This chassis carries every other part of a palm-sized skid-steer robot; x runs forward and z up, in mm, from the floor midway between the axles. Bushes 8 across, 7 long under 10 mm flanges, sit at x ±27.25, z 22.5, flange backs 29.6 from the middle, with 11 mm E-clips at their inner ends and tyres from 28.5 outward; 12 × 10 × 24 gearmotors lie across the right rear and left front axles, output faces 10.8 out, under bridges screwed down at z 25, 10.8 before and behind the axle and 3.5 from the middle toward the output, 4 mm belts run 18.55 out on 15 mm pulleys, and 10 × 6 tensioners slide 2.5 vertically about (−9, 29.3). A board is screwed at x −17 and 40, y ±12.5, z 34, a cab at (−27.8, 80.4) and (39.8, 39.5); a cover hinges at (−47, 31.5), snaps in at (−27, 70) and stops at 60° with 27 N a side, the lift arms' 14 mm hubs enter at (−36.7, 57.7) and their fittings take 2.4 mm holes at (−13.2, 38.7) and (3.8, 33.7), wheels bring 17 N each, and 50 are needed yearly.

So many seats in fixed relation call for one piece, and at 50 a year a mould won't pay. I print it in PETG, belly down. The end walls lean 40° from upright and the bearing bosses run down to the bed, so nothing needs support.

The side plates are 3 mm thick. That is too short for a bush, so 17 mm bosses extend them outward to 28.1 mm, 0.4 mm short of the tyres, and a cone carries on to the flange. The seats are reamed to 7.97 mm for a press fit. Slots 12 mm wide let the clips in from below.

Each motor's pocket is 12.5 mm wide, which leaves 0.25 mm a side, so the motor can follow its shaft. The cradles' end walls also guide the belts. The cover's stop lugs are 4 mm thick and sit 18.5 to 23 mm from the hinge. Board posts are 6.5 mm across, with 2.25 mm pilots for 2.6 mm screws.

The part in build123d (millimetres):

```python
"""Body."""

import math
from build123d import *

WHEELBASE, TYRE_D, TYRE_W, TRACK = 54.5, 45, 18.5, 75.5
AXLE_X, AXLE_Z = WHEELBASE / 2, TYRE_D / 2
WHEEL_IN = (TRACK - TYRE_W) / 2
BUSH_L = 8
FLANGE_T = 1
BUSH_SEAT = 7.97
BOSS_D, BOSS_NOSE_D, TYRE_GAP = 17, 11, 0.4
CLIP_SLOT_W = 12
CLIP_SLOT_DEPTH = 1.6
BELT_BACK = 1
PULLEY_D = 15
PULLEY_HUB_D = 8
LANE_PAD = 0.5
SHOE_X = -9
SHOE_Z = 29.3
SHOE_W = 10
SHOE_H = 6
SHOE_GUIDE = 0.8
SHOE_TRAVEL = 2.5
MOTOR_W = 12
MOTOR_H = 10
MOTOR_L = 24
MOTOR_PLAY = 0.25
TAG_ROOM = 3.3
GUARD_T = 1
LOCK_SCREW_X = 10.8
LOCK_Y = 3.5
LOCK_SEAT = 25
HALF_W, WALL = 24, 3
INNER = HALF_W - WALL
BELLY, FLOOR, STEP_H = 11, 2, 11
TAIL_X, TAIL_LOW, TAIL_HIGH, TAIL_RAKE = -51.5, 30, 66, 40
SHOULDER_AT, PEAK_AT = (-41.7, 78), (-27, 83.7)
TOWER_X, TOWER_Z = -16, 82.5
SILL_REAR, SILL_FRONT = (-12, 47.8), (48.3, 43.5)
NOSE_X, NOSE_HIGH, NOSE_LOW = 50.5, 35, 23
ARM_HOLE_AT, ARM_HOLE_D = (-36.7, 57.7), 14.5
SPARE_HOLES, SPARE_D = [(-13.2, 38.7), (3.8, 33.7)], 2.4
CAB_PIVOT, CAB_PIVOT_SINK_D, CAB_PIVOT_SINK = (-27.8, 80.4), 6.4, 1.2
CAB_SCREW, HINGE = (39.8, 39.5), (-47, 31.5)
LANE, MOTOR_FACE = 16.1, 10.8  # distances from the middle
CRADLE_WALL, HINGE_BOSS, HINGE_R, COVER_OPENS = 2, 1.5, 3, 60
STOP_ANGLE, STOP_R, STOP_H, STOP_T, STOP_REACH = 24, 23, 4.5, 4, 3.5  # the open cover's stop
RIB_W, NOTCH_Y, NOTCH_W, NOTCH_H = 21, -1.5, 4.5, 5  # rib under the carrier board, and its notch for the leads
GAP, LEAD_IN = 0.3, 0.5  # room between printed pieces, and the chamfer that guides them in
COVER_HALF = INNER - GAP
CATCH_AT = (-27, 70)
CATCH_DEPTH = 1
STUD_TIP_D, STUD_HOLD, STUD_LEAD, STUD_PLAY = 2.4, 45, 30, 0.15
BOARD_Z = 34
BOARD_HOLES = [(x, y) for x in (-17, 40) for y in (-12.5, 12.5)]
POST_D = 6.5
PITCH = 2.54
BRIDGE_X = -2
SMALL_PILOT = 1.8
SMALL_CLEAR = 2.6
LARGE, LARGE_PILOT, LARGE_CLEAR, LARGE_L = 2.6, 2.25, 3, 8
LOW = (Align.CENTER, Align.CENTER, Align.MIN)
HIGH = (Align.CENTER, Align.CENTER, Align.MAX)
BUSH_IN = INNER + CLIP_SLOT_DEPTH
BUSH_OUT = BUSH_IN + BUSH_L


def tan(degrees):
    return math.tan(math.radians(degrees))


def side(y):
    """The upright plane y to the right of the middle; its sketches are in x and z, and extrude outward."""
    return Plane.XZ.offset(y)


def along(a, b, x):
    """The point of the line a to b at x."""
    return x, a[1] + (b[1] - a[1]) * (x - a[0]) / (b[0] - a[0])


def polar(centre, r, degrees):
    return centre[0] + r * math.cos(math.radians(degrees)), centre[1] + r * math.sin(math.radians(degrees))


def row(count, pitch=PITCH):
    return [(k - (count - 1) / 2) * pitch for k in range(count)]


def outline(*points):
    """A face through the points, whichever way round they run."""
    points = [Vector(p) for p in points]
    area = sum(a.cross(b).Z for a, b in zip(points, points[1:] + points[:1]))
    with BuildSketch() as face:
        Polygon(*(points if area > 0 else points[::-1]), align=None)
    return face.sketch


def teardrop(d, way=1):
    """A circle with a 45 degree point, which prints lying without support."""
    r = d / 2
    with BuildSketch() as face:
        Circle(r)
        add(outline((0, 0), (r / 2**0.5, way * r / 2**0.5), (0, way * r * 2**0.5), (-r / 2**0.5, way * r / 2**0.5)))
    return face.sketch


TAIL_FOOT = (TAIL_X + (TAIL_LOW - BELLY) * tan(TAIL_RAKE), BELLY)
NOSE = [(NOSE_X - (NOSE_LOW - BELLY) * tan(TAIL_RAKE), BELLY), (NOSE_X, NOSE_LOW), (NOSE_X, NOSE_HIGH), SILL_FRONT]
PLATE = [(TAIL_X, TAIL_LOW), TAIL_FOOT, *NOSE, SILL_REAR, (TOWER_X, TOWER_Z), (PEAK_AT[0] + 2.5, TOWER_Z), PEAK_AT, SHOULDER_AT, (TAIL_X, TAIL_HIGH)]


def motor_cradle():
    """The right motor's cradle at the rear axle. Its end walls guide both belts and pulleys."""
    pocket_w, pocket_l = MOTOR_W + 2 * MOTOR_PLAY, MOTOR_L + 2 * MOTOR_PLAY
    guard_top = AXLE_Z + PULLEY_D / 2 + BELT_BACK
    with BuildPart() as cradle:
        with BuildSketch(Plane.XY.offset(BELLY)):
            with Locations((-AXLE_X, 0)):
                Rectangle(pocket_w + 2 * CRADLE_WALL, 2 * LANE)
            with Locations((-AXLE_X, -LOCK_Y)):
                SlotCenterToCenter(2 * LOCK_SCREW_X, POST_D)
        extrude(amount=LOCK_SEAT - BELLY)
        # A guard between the motor's leads and the other side's belt
        with Locations((-AXLE_X, LANE, LOCK_SEAT)):
            Box(pocket_w + 2 * CRADLE_WALL, GUARD_T + CRADLE_WALL, guard_top - LOCK_SEAT, align=(Align.CENTER, Align.MAX, Align.MIN))
        with Locations((-AXLE_X, MOTOR_L / 2 - MOTOR_FACE, AXLE_Z - MOTOR_H / 2 - MOTOR_PLAY)):
            Box(pocket_w, pocket_l, MOTOR_H, align=LOW, mode=Mode.SUBTRACT)
        with BuildSketch(side(MOTOR_FACE + MOTOR_PLAY)):
            with Locations((-AXLE_X, LOCK_SEAT)):
                Trapezoid(pocket_w + 2 * LEAD_IN, 2 * LEAD_IN, 45, rotation=180, align=(Align.CENTER, Align.MIN))
        extrude(amount=-MOTOR_L + LEAD_IN, mode=Mode.SUBTRACT)
        # Room for the solder tags, over a lip that holds the motor endwise
        with Locations((-AXLE_X, 0, AXLE_Z - TAG_ROOM)):
            Box(pocket_w, LANE - GUARD_T, guard_top, align=(Align.CENTER, Align.MIN, Align.MIN), mode=Mode.SUBTRACT)
        # Fork for the drive pulley's hub
        with BuildSketch(side(MOTOR_FACE)):
            with Locations((-AXLE_X, AXLE_Z + MOTOR_H / 2)):
                SlotCenterToCenter(MOTOR_H, PULLEY_HUB_D + 2 * LEAD_IN, rotation=90)
        extrude(amount=LANE - MOTOR_FACE, mode=Mode.SUBTRACT)
        with Locations(*[(-AXLE_X + x, -LOCK_Y, LOCK_SEAT) for x in row(2, 2 * LOCK_SCREW_X)]):
            CounterSinkHole(LARGE_PILOT / 2, LARGE / 2, LARGE_L - 1, 90)
    return cradle.part


def about_hinge(degrees):
    """A frame on the cover's hinge whose x points that far above forward."""
    return Pos(HINGE[0], 0, HINGE[1]) * Rot(0, -degrees, 0)


def catch_stud(play=0.0):
    """The right catch's stud: steep toward the tail, where it holds, and gentle toward the front, where it leads in."""
    high = GAP + CATCH_DEPTH
    hold, lead = high / tan(STUD_HOLD), high / tan(STUD_LEAD)
    opening = 90 + math.degrees(math.atan2(CATCH_AT[1] - HINGE[1], CATCH_AT[0] - HINGE[0]))
    with BuildPart() as stud:
        with BuildSketch(side(COVER_HALF + play)):
            with Locations(CATCH_AT):
                Circle((STUD_TIP_D + hold + lead) / 2)
        with BuildSketch(side(COVER_HALF + play + high)):
            with Locations(polar(CATCH_AT, (lead - hold) / 2, opening)):
                Circle(STUD_TIP_D / 2)
        loft()
    return stud.part


def side_plate():
    """The body's right wall, from the tail's tower down to the sill."""
    axles, boss_face = [(x, AXLE_Z) for x in row(2, WHEELBASE)], WHEEL_IN - TYRE_GAP
    nose, dimple = BUSH_OUT - FLANGE_T - boss_face, catch_stud(STUD_PLAY)
    with BuildPart() as plate:
        with BuildSketch(side(INNER)) as shape:
            add(outline(*PLATE))
            fillet(shape.vertices().sort_by_distance((TOWER_X, TOWER_Z, 0))[0], 1)
        extrude(amount=WALL)
        chamfer(plate.faces().sort_by(Axis.Y)[0].edges(), GAP)
        # Bosses behind the wheels carry the bushes
        with BuildSketch(side(INNER)):
            with Locations(*axles):
                add(teardrop(BOSS_D))
                Rectangle(BOSS_D, AXLE_Z - BELLY, align=(Align.CENTER, Align.MAX))
        extrude(amount=boss_face - INNER)
        with Locations(*[side(boss_face).location * Pos(at) for at in axles]):
            Cone(BOSS_NOSE_D / 2 + nose, BOSS_NOSE_D / 2, nose, align=LOW)
        # Lug that stops the open cover's stay
        with BuildSketch(Plane.XY.moved(about_hinge(STOP_ANGLE + COVER_OPENS))):
            add(outline((STOP_R, -INNER), (STOP_R, STOP_REACH - INNER), (STOP_R - STOP_H, STOP_REACH - INNER), (STOP_R - STOP_H - STOP_REACH, -INNER)))
        extrude(amount=STOP_T)
        with BuildSketch(side(INNER)):
            with Locations(HINGE):
                add(teardrop(2 * (HINGE_R - GAP), -1))
        extrude(amount=-HINGE_BOSS)
        with BuildSketch(side(0)):
            with Locations(CAB_PIVOT, CAB_SCREW):
                Circle(SMALL_CLEAR / 2)
            with Locations(HINGE):
                Circle(SMALL_PILOT / 2)
        extrude(amount=WHEEL_IN, mode=Mode.SUBTRACT)
        # Openings for the lift arms' drive and fittings
        for d, places in ((ARM_HOLE_D, [ARM_HOLE_AT]), (SPARE_D, SPARE_HOLES)):
            with Locations(*[side(HALF_W).location * Pos(at) for at in places]):
                CounterSinkHole(d / 2, d / 2 + GAP, WALL, 90)
        # Reamed seats for the bushes, and slots that let the E-clips in from below
        with Locations(*[side(boss_face + nose).location * Pos(at) for at in axles]):
            CounterSinkHole(BUSH_SEAT / 2, BUSH_SEAT / 2 + GAP, BUSH_L, 90)
        with BuildSketch(side(INNER)):
            with Locations(*axles):
                add(teardrop(CLIP_SLOT_W))
                Rectangle(CLIP_SLOT_W, AXLE_Z, align=(Align.CENTER, Align.MAX))
        extrude(amount=CLIP_SLOT_DEPTH, mode=Mode.SUBTRACT)
        # Guide and screw slot for the belt shoe, behind the rear tyre
        with BuildSketch(side(INNER)):
            with Locations((SHOE_X, SHOE_Z)):
                Rectangle(SHOE_W + 2 * GAP, SHOE_H + SHOE_TRAVEL + GAP)
        extrude(amount=SHOE_GUIDE, mode=Mode.SUBTRACT)
        with BuildSketch(side(INNER)):
            with Locations((SHOE_X, SHOE_Z)):
                SlotCenterToCenter(SHOE_TRAVEL, LARGE_CLEAR, rotation=90)
        extrude(amount=WALL, mode=Mode.SUBTRACT)
        with BuildSketch(side(HALF_W)):
            with Locations(CAB_PIVOT):
                Circle(CAB_PIVOT_SINK_D / 2)
        extrude(amount=-CAB_PIVOT_SINK, mode=Mode.SUBTRACT)
        # Dimple for the rear cover's catch
        add(dimple, mode=Mode.SUBTRACT)
    return plate.part


hull = outline((TAIL_X - 10 * tan(TAIL_RAKE), TAIL_LOW + 10), TAIL_FOOT, *NOSE, along(NOSE[-2], SILL_FRONT, SILL_FRONT[0] - 2))
wall_end = (HINGE[0] - (HINGE[1] - BELLY) / tan(COVER_OPENS + 10), BELLY)
cradle = motor_cradle()
with BuildPart() as body:
    with PolarLocations(0, 2):
        add(cradle)
        # The lane's floor carries belt and pulleys near their axes until the axles are in
        with Locations((0, LANE, BELLY)):
            Box(WHEELBASE + PULLEY_D, INNER - LANE, FLOOR + LANE_PAD, align=(Align.CENTER, Align.MIN, Align.MIN))
        # A step ties each cradle to its sloping end wall
        with Locations((AXLE_X + MOTOR_W / 2 + CRADLE_WALL, 0, BELLY)):
            Box(AXLE_X, 2 * LANE, STEP_H, align=(Align.MIN, Align.CENTER, Align.MIN))
    # Posts for the carrier board, and a rib under its middle with a notch for the left motor's leads
    with Locations(*[(x, y, BELLY) for x, y in BOARD_HOLES]):
        Cylinder(POST_D / 2, BOARD_Z - BELLY, align=LOW)
    with Locations((BRIDGE_X, 0, BELLY)):
        Box(CRADLE_WALL, RIB_W, BOARD_Z - BELLY, align=LOW)
    with Locations((BRIDGE_X, NOTCH_Y, BOARD_Z)):
        Box(CRADLE_WALL, NOTCH_W, NOTCH_H, align=HIGH, mode=Mode.SUBTRACT)
    with Locations(*[(x, y, BOARD_Z) for x, y in BOARD_HOLES]):
        CounterSinkHole(LARGE_PILOT / 2, LARGE / 2, LARGE_L, 90)
    with BuildSketch(side(0)):
        add(hull)
    extrude(amount=INNER, both=True, mode=Mode.INTERSECT)
    # Floor and end walls; the rear wall ends clear of the open cover
    with BuildSketch(side(0)):
        add(hull)
        offset(amount=-FLOOR, kind=Kind.INTERSECTION, mode=Mode.SUBTRACT)
        add(outline(wall_end, HINGE, (0, HINGE[1]), (0, SILL_FRONT[1]), (NOSE_X, SILL_FRONT[1]), (NOSE_X, BELLY)), mode=Mode.INTERSECT)
        with Locations(HINGE):
            Circle(HINGE_R + GAP, mode=Mode.SUBTRACT)
    extrude(amount=INNER, both=True)
    add(plate := side_plate())
    add(mirror(plate, Plane.XZ, mode=Mode.PRIVATE))

result = body.part
```
